- Holds a 9 V block battery flat on a walking robot's deck; a child must change it without tools.
- Datum: deck top under the battery's long axis. x outboard, y rearward.
- Battery (IEC 6LR61): up to 26.5 mm wide and 17.5 mm thick. In place, its case runs from y = −10.5 to 35.5, with a snap clip 4.5 mm long ahead of it.
- The clip's two leads leave its underside and run along the deck.
- It slides in and out from the rear, at a pull of about 10 N, and must stay put when the robot is carried.
- M2 deck screws at (5, −19) and (19, 20). A side wall stands at x = 23.5. Bracket feet cover x = 13.5 outward, y = −19 to −11 and 39.5 to 47.5.
- 20,000 a year.

The battery needs a guide, a stop and a catch that gives way to a pull. One strip of 0.3 mm spring steel, stamped, wrapped round and painted black, does all three.

A sleeve from y = −10 to 16 guides the battery. It is 26.9 × 17.6 mm inside, so the largest block still slides. It starts just behind the front bracket's foot. From its top a lip bends down as the front stop, ending 9.2 mm above the deck, so the leads pass beneath.

Rearward the top runs on as a strap 12 mm wide. Bent about 3° below the battery's top, over 18 mm, it presses with 2 to 3 N by its stiffness of 2.8 N/mm. Its end hooks down 45° behind the battery, then turns up to let the next one in. This turned-up end is 5.5 mm long, so with the strap free its tip stands 18.4 mm above the deck, over the largest battery's top at 17.8 mm. An end of 3.6 mm would hang at 17.2 mm and butt against that battery. The 10 N pull is still to be tested.

A floor tongue reaches to y = 46 and leads the battery in. A front tab and an outboard foot take the screws. Cut edges are brushed, since fingers go there. Brushing leaves the points of square corners, which in 0.3 mm steel can prick or cut a child, so the rear corners of strap, tongue and outboard foot, and the top of the foot's 6 mm upright beside the battery, are rounded to a radius of 3 mm in the blank.

The part in build123d (millimetres):

```python
"""Block holder. A sleeve of spring steel that the 9 V battery slides into from behind, drawn standing on the deck, x = 0 on the battery's middle. The strap is drawn as a 17 mm battery holds it up; it is made bent 3° further down from its root."""

from build123d import *

ROOM = 0.3  # between a stamping and what it holds
M2_HOLE = 2.4
BLOCK_REAR = 35.5
BLOCK_T = 17
BLOCK_CASE = 46
SNAP_L = 4.5
HOLDER_T, HOLDER_R, HOLDER_W, COVER_REAR, STRAP_W, STRAP_R, TONGUE_END = 0.3, 1.8, 27.5, 16, 12, 1.2, 46
COVER_FRONT, LIP_H, FLOOR_EDGE = -10, 9, 11.5
SIDE_FOOT, SIDE_FOOT_H, SIDE_FOOT_END, FRONT_TAB_W = 8.5, 6, 23.5, 7
HOLDER_SCREWS = ((5, -19), (19, 20))
HOLDER_H = BLOCK_T + 2 * ROOM + 2 * HOLDER_T  # the thickest IEC 6LR61 is 17.5
STRAP_ROOT = 17
CATCH_L, CATCH_ANGLE, LEAD_IN_L = 2.2, 45, 5.5  # a 10 N pull draws the battery out rearward, and the turned-up tip clears the largest one's top and lets it in
CORNER_R = 3  # at the rear, where a child's fingers take the battery


def bent_section(points, thickness, radius):
    """The section of a bent strip, from the corners of its middle line."""
    with BuildSketch() as section:
        with BuildLine():
            FilletPolyline(*points, radius=radius + thickness / 2)
        trace(line_width=thickness)
    return section.sketch


def strap_line():
    """Middle line of the holder's top, as (y, z): front stop, cover, sprung strap, catch and lead-in."""
    mid = HOLDER_T / 2
    front, top = BLOCK_REAR - BLOCK_CASE - SNAP_L - mid, HOLDER_H - mid
    knee = Vector(BLOCK_REAR - ROOM, HOLDER_T + BLOCK_T + mid)
    catch = knee + Vector(CATCH_L, 0).rotate(Axis.Z, -CATCH_ANGLE)
    return [Vector(front, HOLDER_H - LIP_H), Vector(front, top), Vector(STRAP_ROOT, top), knee, catch, catch + Vector(LEAD_IN_L, 0).rotate(Axis.Z, CATCH_ANGLE)]


def rear_corners(part):
    """The short edges, through the sheet's thickness, of the rearmost end so far."""
    return part.faces().sort_by(Axis.Y)[-1].edges().filter_by(lambda e: e.length < 2 * HOLDER_T)


mid = HOLDER_T / 2
wall, top, toe = HOLDER_W / 2 - mid, HOLDER_H - mid, HOLDER_W / 2 + SIDE_FOOT
with BuildPart() as holder:
    sleeve = bent_section([(FLOOR_EDGE, mid), (-wall, mid), (-wall, top), (wall, top), (wall, mid), (toe, mid)], HOLDER_T, HOLDER_R)
    extrude(Plane.XZ.offset(-COVER_FRONT) * sleeve, COVER_REAR - COVER_FRONT, dir=(0, 1, 0))
    foot = bent_section([(wall, SIDE_FOOT_H), (wall, mid), (toe, mid)], HOLDER_T, HOLDER_R)
    extrude(Plane.XZ.offset(-COVER_REAR) * foot, SIDE_FOOT_END - COVER_REAR, dir=(0, 1, 0))
    fillet(rear_corners(holder), CORNER_R)  # of the foot and its upright
    extrude(Plane.YZ * bent_section([(p.X, p.Y) for p in strap_line()], HOLDER_T, STRAP_R), STRAP_W / 2, both=True)
    fillet(rear_corners(holder), CORNER_R)  # of the strap
    with BuildSketch():  # the floor's tongue leads the battery in; a tab takes the front screw
        with Locations((0, COVER_REAR)):
            Rectangle(STRAP_W, TONGUE_END - COVER_REAR, align=(Align.CENTER, Align.MIN))
        with Locations((HOLDER_SCREWS[0][0], COVER_FRONT)):
            Rectangle(FRONT_TAB_W, COVER_FRONT - HOLDER_SCREWS[0][1] + FRONT_TAB_W / 2, align=(Align.CENTER, Align.MAX))
    extrude(amount=HOLDER_T)
    fillet(rear_corners(holder), CORNER_R)  # of the tongue
    with Locations(*HOLDER_SCREWS):
        Cylinder(M2_HOLE / 2, 3 * HOLDER_T, mode=Mode.SUBTRACT)

result = holder.part
```
